A desk figure's arm is a 2 mm soft copper wire in a rubber sleeve, bent to any side by hand, and it breaks first where it leaves its root. This piece guides the wire there. From the face of the shoulder pad it stands on, 7.5 mm across, a hole of 5.4 mm goes 4.8 mm down into the pad, and the sleeve, 7 mm outside, butts against this piece 11.2 mm out. The wire runs through on the same axis. Hand bending brings up to 0.2 N m to the root. The figure stays indoors, and a year's figures take 100 of them.

What kills the wire is bending over an edge. The bore is 2.4 mm, but over its last 5 mm it opens in a bell of 15 mm radius. The wire's centre then follows a radius of 16 mm, which strains its skin by 1/16, about 6%, where a square edge would kink it. That holds for the first 19.5° only, whose sine is 5/15: there the bell ends in a corner, and a sharper bend by hand at the root still goes over an edge. The left arm is posed at 54° over 7 mm of wire, from 1 mm beyond the bell, which is a radius of 7.4 mm and a strain of 13%. So that bend is made once, round an 8 mm rod laid against the sleeve, and later bends of more than 19° are made further out along the arm.

The bending goes into the pad through a spigot 5 mm across and 4.5 mm long, glued in with epoxy. 200 N mm on that tube gives 200 / 11.6 = 17 MPa, which PA12 bears. A 9 mm shoulder sits on the pad's face, and from there the outside sweeps in to 6.7 mm, just under the sleeve's 7.

It is sintered from black powder and left unpainted. The bore is open at both ends, so the powder runs out, and the curved bell costs no extra tool.

The model, in FreeCAD:

```python
"""Cuff. Its origin is the shoulder that bears on the pad."""

import math
import FreeCAD as App
import Part
from FreeCAD import Vector

CUFF_ROOT_D, CUFF_D, CUFF_LAND, CUFF_FLARE, CUFF_L, CUFF_BORE, CUFF_BREAK = 9, 6.7, 1.4, 4, 11.2, 2.4, 0.3
SPIGOT_D, SPIGOT_L = 5, 4.5  # of the cuff, glued into the pad, so that the two bear the arm's bending as one
BELL_R, BELL_L = 15, 5  # the cuff's bore flares, so that the core bends over this radius and not over an edge


def tangent_arc(start, end):
    """Arc in the XZ plane that leaves start along Z and curves outwards to end."""
    dx, dz = end.x - start.x, end.z - start.z
    radius = (dx**2 + dz**2) / (2 * dx)
    half = math.asin(dz / radius) / 2
    middle = start + Vector(radius * (1 - math.cos(half)), 0, radius * math.sin(half))
    return Part.Arc(start, middle, end).toShape()


spigot = SPIGOT_D / 2
root, waist = Vector(CUFF_ROOT_D / 2, 0, CUFF_LAND), Vector(CUFF_D / 2, 0, CUFF_LAND + CUFF_FLARE)
throat = Vector(CUFF_BORE / 2, 0, CUFF_L - BELL_L)
mouth = Vector(CUFF_BORE / 2 + BELL_R - math.sqrt(BELL_R**2 - BELL_L**2), 0, CUFF_L)
upper = Part.makePolygon([
    waist,
    Vector(CUFF_D / 2, 0, CUFF_L - CUFF_BREAK),
    Vector(CUFF_D / 2 - CUFF_BREAK, 0, CUFF_L),
    mouth,
])
lower = Part.makePolygon([
    throat,
    Vector(CUFF_BORE / 2, 0, CUFF_BREAK - SPIGOT_L),
    Vector(CUFF_BORE / 2 + CUFF_BREAK, 0, -SPIGOT_L),
    Vector(spigot - CUFF_BREAK, 0, -SPIGOT_L),
    Vector(spigot, 0, CUFF_BREAK - SPIGOT_L),
    Vector(spigot, 0, 0),
    Vector(CUFF_ROOT_D / 2 - CUFF_BREAK, 0, 0),
    Vector(CUFF_ROOT_D / 2, 0, CUFF_BREAK),
    root,
])
profile = Part.Wire(upper.Edges + [tangent_arc(throat, mouth)] + lower.Edges + [tangent_arc(waist, root)])
cuff = Part.Face(profile).revolve(Vector(0, 0, 0), Vector(0, 0, 1), 360)

result = cuff
Part.show(result)
```
